An industrial robot arm has to stand on a factory floor whose anchors don't match its foot. This part joins the two. Positions are (x, y) in mm from the robot's swivel axis.

- Floor: four M20 anchors on a rectangle 960 × 860, centred at (90, −140). Clear floor is 1,250 × 1,150 about the same centre.
- Robot foot: x from −450 to 295, y ±250. Eight M20 bolts come from above at (250, ±160), (210, ±210), (−210, ±210) and (−250, ±210), and reach 22 below the foot.
- The robot tilts the joint with up to 21 kN m in any direction.
- Fitters handle it by its upper edges. It stands in a dry, dusty hall.
- 1,500 a year.

The foot bolts come from above and nobody can reach under the plate, so the plate itself has to be the nut. Tilted sideways, four bolts pull on a lever of at least 410 mm: 21,000 / (4 × 0.41) = 12.8 kN each. A plate 25 mm thick gives a through thread of 1.25 diameters, enough for that in mild steel S235, and the bolts' 22 mm stay inside it.

The outline is 1,100 × 1,000 mm, centred on the anchors. It leaves 70 mm from each anchor's centre to the edge, and covers the whole foot, whose rear edge lies 10 mm inside. The anchor holes are 26 mm, to take up errors in drilling concrete.

The plate is cut with its anchor holes, then drilled and tapped for the foot. The upper edges get a 0.4 mm chamfer for the hands that guide it, and the plate is painted.

The model, in build123d:

```python
"""Floor plate."""

import math
from collections import namedtuple
from build123d import *

LEAD, EDGE_BREAK = 0.8, 0.4  # lead-in chamfer; chamfer on a cut edge that a hand meets
Thread = namedtuple("Thread", "pitch core clear head key")
M = {3: Thread(0.5, 2.5, 3.4, 5.5, 2.5), 4: Thread(0.7, 3.3, 4.5, 7, 3), 5: Thread(0.8, 4.2, 5.5, 8.5, 4), 6: Thread(1, 5, 6.6, 10, 5),
     8: Thread(1.25, 6.8, 9, 13, 6), 10: Thread(1.5, 8.5, 11, 16, 8), 12: Thread(1.75, 10.2, 13.5, 18, 10),
     16: Thread(2, 14, 17.5, 24, 14), 20: Thread(2.5, 17.5, 22, 30, 17)}
PLATE = (1100, 1000, 25)
PLATE_AT = (90, -140)
ANCHORS, ANCHOR_HOLE = (960, 860), 26
FOOT_HOLES = [(x, side * y) for x, y in ((250, 160), (210, 210), (-210, 210), (-250, 210)) for side in (1, -1)]
X, Y, Z = Vector(1, 0, 0), Vector(0, 1, 0), Vector(0, 0, 1)


def sin(degrees):
    return math.sin(math.radians(degrees))


def cos(degrees):
    return math.cos(math.radians(degrees))


def tan(degrees):
    return math.tan(math.radians(degrees))


def polar(r, degrees):
    return (r * cos(degrees), r * sin(degrees))


def corners(w, h):
    return [(sx * w / 2, sy * h / 2) for sx, sy in ((1, 1), (-1, 1), (-1, -1), (1, -1))]


def facing(way, x=0, y=0, z=0):
    """The plane through a point that looks along one of the axes."""
    return Plane((x, y, z), x_dir=Y if way.X else X, z_dir=way)


def spot(plane, u, v, w=0, turn=0):
    return Plane(plane.location * Pos(u, v, w) * Rot(0, 0, turn))


def hull(circles, plane=Plane.XY):
    """The face inside a band round circles (u, v, r), listed anticlockwise."""
    normals = [math.degrees(math.atan2(b[1] - a[1], b[0] - a[0]) - math.acos((a[2] - b[2]) / math.dist(a[:2], b[:2])))
               for a, b in zip(circles, [*circles[1:], circles[0]])]
    rim = lambda c, angle: Vector(c[:2]) + Vector(polar(c[2], angle))
    edges = []
    for k, c in enumerate(circles):
        enter, leave = normals[k - 1], normals[k]
        edges.append(Edge.make_three_point_arc(rim(c, enter), rim(c, enter + (leave - enter) % 360 / 2), rim(c, leave)))
        edges.append(Edge.make_line(rim(c, leave), rim(circles[(k + 1) % len(circles)], leave)))
    return plane * Face(Wire(edges))


def outline(points, plane=Plane.XY):
    """A face through corners (u, v), or (u, v, radius) where they are rounded."""
    with BuildSketch() as sketch:
        with BuildLine():
            Polyline(*(p[:2] for p in points), close=True)
        make_face()
        for u, v, radius in (p for p in points if len(p) == 3):
            fillet(sketch.vertices().sort_by_distance((u, v, 0))[0], radius)
    face = sketch.face()
    return plane * (face if face.normal_at().Z > 0 else -face)


def oblong(w, h, r, plane=Plane.XY):
    return hull([(u, v, r) for u, v in corners(w - 2 * r, h - 2 * r)], plane)


def turned(profile, plane=Plane.XY, mode=Mode.ADD):
    """Revolves a profile (r, height) about the plane's normal."""
    section = outline(profile, Plane(plane.origin, x_dir=plane.x_dir, z_dir=-plane.y_dir))
    return revolve(section, Axis(plane.origin, plane.z_dir), mode=mode)


def band(bore, od, low, high):
    return [(bore / 2, low), (od / 2, low), (od / 2, high), (bore / 2, high)]


Flat = namedtuple("Flat", "name at w h high")
Groove = namedtuple("Groove", "name at d high through keep corner", defaults=(0, 0))  # cut sideways: from a bore, or with keep from outside a flange; with corner it is square
Holes = namedtuple("Holes", "name at points d deep m thread pitch", defaults=(0, 0, 0))
FLAT_CORNER = 10


def tapped(name, at, points, m, thread):
    return Holes(name, at, points, M[m].core, thread + 2 * M[m].pitch, m, thread, M[m].pitch)


def tapped_through(name, at, points, m, wall):
    return tapped(name, at, points, m, wall + 2.5 * M[m].pitch)


def machine(*groups):
    """Takes the listed features off the part being built."""
    for cut in (cut for group in groups for cut in group):
        if isinstance(cut, Holes):
            r = cut.d / 2
            mouth = [(r, -cut.thread), (cut.m / 2, -cut.thread), (cut.m / 2, 2)] if cut.m else [(r, 2)]
            hole = turned([(0, -cut.deep - r / tan(59)), (r, -cut.deep), *mouth, (0, 2)], mode=Mode.PRIVATE)
            add([spot(cut.at, *p) * hole for p in cut.points], mode=Mode.SUBTRACT)
        elif isinstance(cut, Flat):
            extrude(oblong(cut.w, cut.h, FLAT_CORNER, cut.at), cut.high, mode=Mode.SUBTRACT)
        elif isinstance(cut, Groove) and cut.corner:
            extrude(oblong(cut.d, cut.d, cut.corner, cut.at), cut.high, mode=Mode.SUBTRACT)
        elif isinstance(cut, Groove):
            turned(band(cut.keep, cut.d, 0, cut.high), cut.at, Mode.SUBTRACT)
        else:
            r, k, h = cut.d / 2, cut.keep / 2, cut.high
            wall = [(r, h - LEAD), (r + LEAD, h)] if cut.fit else [(r, h)]
            spigot = [(k - LEAD, h), (k, h - LEAD)] if k else [(0, h)]
            turned([(k, 0), (r, 0), *wall, *spigot], cut.at, Mode.SUBTRACT)


Sheet = namedtuple("Sheet", "outline t holes windows drilled", defaults=((), (), ()))


def moved(points, by):
    return [(u + by[0], v + by[1]) for u, v in points]


FLOOR_PLATE = Sheet(oblong(*PLATE[:2], 15, facing(Z, *PLATE_AT)), PLATE[2], [(moved(corners(*ANCHORS), PLATE_AT), ANCHOR_HOLE)],
                    drilled=[tapped_through("foot bolts", facing(Z, z=PLATE[2]), FOOT_HOLES, 20, PLATE[2])])


def make_sheet(sheet):
    with BuildPart() as part:
        with BuildSketch():
            add(sheet.outline)
            for window in sheet.windows:
                add(window, mode=Mode.SUBTRACT)
            for points, d in sheet.holes:
                with Locations(*points):
                    Circle(d / 2, mode=Mode.SUBTRACT)
        extrude(amount=sheet.t)
        machine(sheet.drilled)
    return part.part


with BuildPart() as plate:
    add(make_sheet(FLOOR_PLATE._replace(drilled=())))
    chamfer(plate.edges().group_by(Axis.Z)[-1], EDGE_BREAK)
    machine(FLOOR_PLATE.drilled)

result = plate.part
```
